This wheel cranks the worm shaft of a small rotary table, by two opposite handle pins for quick turning or by its rim for fine setting, among chips and cutting oil. From the end face of a 36 mm dial, which the wheel presses against, the 10 mm shaft stands out 11.5 mm, with a flat 4.3 mm from its axis and an M5 thread in its end; an M5 x 12 cap screw there must draw the wheel towards the shaft to set the end play, an M5 x 8 set screw then holds it on the flat, and the pins have 6 mm knurled press-in stems 8 mm long. The shaft needs about 0.85 N m at worst from a hand giving no more than 50 N, the machine table lies 32.5 mm below the axis, nothing may rise more than 30.5 mm above it, and the volume is 1,500 a year.

The hand force sets the pins' radius. At 21.5 mm, 0.85 N m takes 0.85 / 0.0215 = 40 N, inside the 50 allowed. A 54.5 mm rim leaves 2.3 mm of steel between the stem holes and the bottom of the knurl, and passes 5 mm above the machine table.

All of it is round work with a few drilled holes, so it is turned from free-cutting bar, then tumbled and blackened. The rim has a diamond knurl for oily fingers. It is 13.5 mm thick because the stem holes, 11 mm deep plus the drill's point, reach 12.8 mm.

The shaft's bore is 12 mm deep, 0.5 mm more than the shaft fills, so the end screw can pull the wheel up before it bottoms. Its head sits in a 6.5 mm counterbore, below the face. Behind the rim, 8.5 mm of hub stays open for the set screw's key, and at 26 mm diameter the hub hides the whole screw.

The part in CadQuery (millimetres):

```python
"""Handwheel."""

from math import cos, radians, sin, tan
import cadquery as cq

BREAK = 0.3  # chamfer of the hub's end and of the mouths of bore and counterbore
DIAMONDS, DIAMOND_DEPTH, DIAMOND_ANGLE = 90, 0.45, 30
SET_D = 5
TEETH = 36
WORM_ANGLE = 26.5
SHAFT_D = 10
HAND_D, HAND_T, HAND_L, HAND_EDGE = 54.5, 13.5, 22, 0.8
HAND_HUB_D, HAND_BORE, HAND_SCREW_AT = 26, 12, 4.2
HAND_CBORE_D, HAND_CBORE, HAND_CLEAR = 10, 6.5, 5.5
HANDLE_R = 21.5
HANDLE_ANGLE = 231
STEM_D = 6
STEM_DRILL = 11


def polar(r, angle):
    return r * cos(radians(angle)), r * sin(radians(angle))


WORM_TURN = -WORM_ANGLE * TEETH % 360  # how far the shaft is turned to mesh its worm with the gear; taken off the pins' angle
HANDLES = [polar(HANDLE_R, HANDLE_ANGLE - WORM_TURN + a) for a in (0, 180)]


def drilled(d, depth):
    """A blind hole along -z, with the drill's point."""
    tip = depth + d / 2 / tan(radians(59))
    return (
        cq.Workplane("XZ")
        .polyline([(0, 0), (d / 2, 0), (d / 2, -depth), (0, -tip)])
        .close()
        .revolve(360, (0, 0), (0, 1))
    )


groove = cq.Workplane("XY").polygon(4, 2 * DIAMOND_DEPTH).extrude(0.7 * HAND_T, both=True)

wheel = (
    cq.Workplane("XY", origin=(0, 0, HAND_L - HAND_T))
    .circle(HAND_D / 2)
    .extrude(HAND_T)
    .edges("%CIRCLE")
    .chamfer(HAND_EDGE)
    .union(cq.Workplane("XY").circle(HAND_HUB_D / 2).extrude(HAND_L))
    .cut(cq.Workplane("XY").circle(SHAFT_D / 2).extrude(HAND_BORE))
    .faces(">Z")
    .workplane(origin=(0, 0, 0))
    .cboreHole(HAND_CLEAR, HAND_CBORE_D, HAND_CBORE)
)
wheel = wheel.faces("<Z").edges().chamfer(BREAK)
wheel = wheel.faces(">Z").edges(cq.selectors.RadiusNthSelector(0)).chamfer(BREAK)

for x, y in HANDLES:
    wheel = wheel.cut(drilled(STEM_D, STEM_DRILL).translate((x, y, HAND_L)))
wheel = wheel.cut(
    cq.Workplane("YZ", origin=(0, 0, HAND_SCREW_AT)).circle(SET_D / 2).extrude(HAND_HUB_D)
)

for lean in (DIAMOND_ANGLE, -DIAMOND_ANGLE):  # diamond knurl
    cutter = groove.rotate((0, 0, 0), (1, 0, 0), lean).translate((0, 0, HAND_L - HAND_T / 2)).val()
    wheel = wheel.cut(
        cq.Workplane("XY")
        .polarArray(HAND_D / 2, 1, 360, DIAMONDS)
        .eachpoint(lambda loc: cutter.moved(loc))
    )

result = wheel
```
